Two piston rods push and pull a slide's table through this plate across its front. x from the middle, z from the table's outer face.
- Table: a channel 50 wide, open between x -18.2 and 18 above its floor at z 6, walls to z 12. M4 cap screws, 7 mm heads, at x ±20.75, z 5. The plate must locate in the channel.
- Rods: x ±10, z 23. Each ends in a fixed spool: front flange 10.5 x 2.6, neck 7 x 4.68, rear flange 10 mm. The plate goes over both in one move along z, with under 0.1 mm end play. Pull 185 N each.
- Guide rail nose: 17.3 wide, z 6.5 to 13.5, comes 6.7 mm into the plate when closed.
- Rubber stop: pushed in from behind at x 0, z 19.3; nose 6.2 x 2, shank 5.9, head 8.4 mm; takes 425 N.
- Customer's tool: M5 at x ±19, z 16.5, flush front.
- 5,000 a year.

The front needs recesses and the back needs pads, so it is milled from 6061-T6 bar and anodised.

The spools decide the thickness. A plate 8 mm thick with 3.4 mm deep recesses leaves a 4.6 mm ledge for the 4.68 mm neck: 0.08 mm of end play, with the front flange below the surface. Slots 8.2 mm wide, recessed to 12.5 mm, let the rods float sideways, and they open at the top so the plate can pass over both spools.

The rail nose would strike a solid plate, so an 18.8 x 9.7 mm window lets it in. Two pads, 1 mm high, enter the channel's corners with 0.05 mm of play at each wall and locate the plate before its screws are tight. The rubber stop's hole narrows from 6.2 to 5.6 mm behind the nose, which springs out ahead of the neck and holds it.

The part in CadQuery (millimetres):

```python
"""End plate 12. Its front face lies on y = 0."""

import cadquery as cq

rod_pitch = 20
axis_z = 23
# Table
table_h = 12
table_floor = 6
table_chamfer = 1.5
# End plate
plate_w = 50
plate_t = 8
plate_top = 29
recess_w = 12.5
recess_depth = 3.4
slot_w = 8.2
window_w = 18.8
window_z = (5.3, 15)
window_r = 1.6
tool_m = 5
tool_pitch = 38
tool_z = 16.5
screw_m = 4
plate_screw_pitch = 41.5
plate_screw_z = 5
plate_counterbore = 7.3
bumper_z = 19.3
bumper_hole = 6.2
bumper_nose = 2  # length of the barb that snaps ahead of the hole's neck
# Guide
race_x = 9  # where the rollers run
rail_gap = 1.2
outer_rail_w = 8.4

CLEARANCE = {1.6: 1.8, 2: 2.2, 2.5: 2.9, 3: 3.4, 4: 4.5}
MOUTH = 0.2  # chamfer of holes and turned edges
LEAD_IN = 0.3  # chamfer where a part is pushed in
HEAD_SUNK = 0.2  # cap screws lie this far under their faces
PLATE_Z = 0.5  # the end plate stands back from the table's outer face, z = 0
REGISTER_H, REGISTER_PLAY = 1, 0.05  # two pads behind the end plate enter the corners of the table's channel
REGISTER_INSET = 0.5  # from the window, and from the top of the table's walls
PRELOAD_GAP = 0.2  # behind the adjustable rail
BARB = 0.3
BUMPER_SUNK = 0.3
SIDES = (-1, 1)  # switch side, port side

bore_x = [side * rod_pitch / 2 for side in SIDES]
bumper_neck = bumper_hole - 2 * BARB
outer_x = race_x + (rail_gap + outer_rail_w) / 2
wall_x = outer_x + outer_rail_w / 2
inner = window_w / 2 + REGISTER_INSET
register_x = ((-wall_x - PRELOAD_GAP + REGISTER_PLAY, -inner), (inner, wall_x - REGISTER_PLAY))
register_z = (table_floor + REGISTER_PLAY, table_h - REGISTER_INSET)

front = cq.Workplane("XZ")
rear = cq.Workplane("ZX", origin=(0, plate_t, 0))

plate = (
    cq.Workplane("XY", origin=(0, 0, PLATE_Z))
    .box(plate_w, plate_t, plate_top - PLATE_Z, centered=(True, False, False))
    .edges("|Y")
    .edges("<Z")
    .chamfer(table_chamfer)
)

# Window for the nose of the centre rail
window = (
    cq.Workplane("XZ", origin=(0, 0, sum(window_z) / 2))
    .rect(window_w, window_z[1] - window_z[0])
    .extrude(-plate_t)
    .edges("|Y")
    .fillet(window_r)
)
plate = plate.cut(window)

# Pads that locate it in the table's channel
low, high = register_z
for left, right in register_x:
    pad = (
        cq.Workplane("XZ", origin=(0, plate_t, 0))
        .moveTo(left, low)
        .rect(right - left, high - low, centered=False)
        .extrude(-REGISTER_H)
    )
    plate = plate.union(pad)
plate = plate.faces(">Y").edges().chamfer(LEAD_IN)

# Stepped slots for the rods' spools, open at the top
for width, depth in ((recess_w, recess_depth), (slot_w, plate_t)):
    slots = (
        cq.Workplane("XZ")
        .pushPoints([(x, plate_top) for x in bore_x])
        .slot2D(2 * (plate_top - axis_z) + width, width, 90)
        .extrude(-depth)
    )
    plate = plate.cut(slots)

result = (
    plate.copyWorkplane(front)
    .pushPoints([(side * tool_pitch / 2, tool_z) for side in SIDES])
    .cskHole(tool_m, tool_m + 2 * MOUTH, 90)
    .copyWorkplane(front)
    .pushPoints([(side * plate_screw_pitch / 2, plate_screw_z) for side in SIDES])
    .cboreHole(CLEARANCE[screw_m], plate_counterbore, screw_m + HEAD_SUNK)
    .copyWorkplane(front)
    .pushPoints([(0, bumper_z)])
    .hole(bumper_hole, BUMPER_SUNK + bumper_nose)
    .copyWorkplane(rear)
    .pushPoints([(bumper_z, 0)])
    .cskHole(bumper_neck, bumper_neck + 2 * LEAD_IN, 90)
)
```
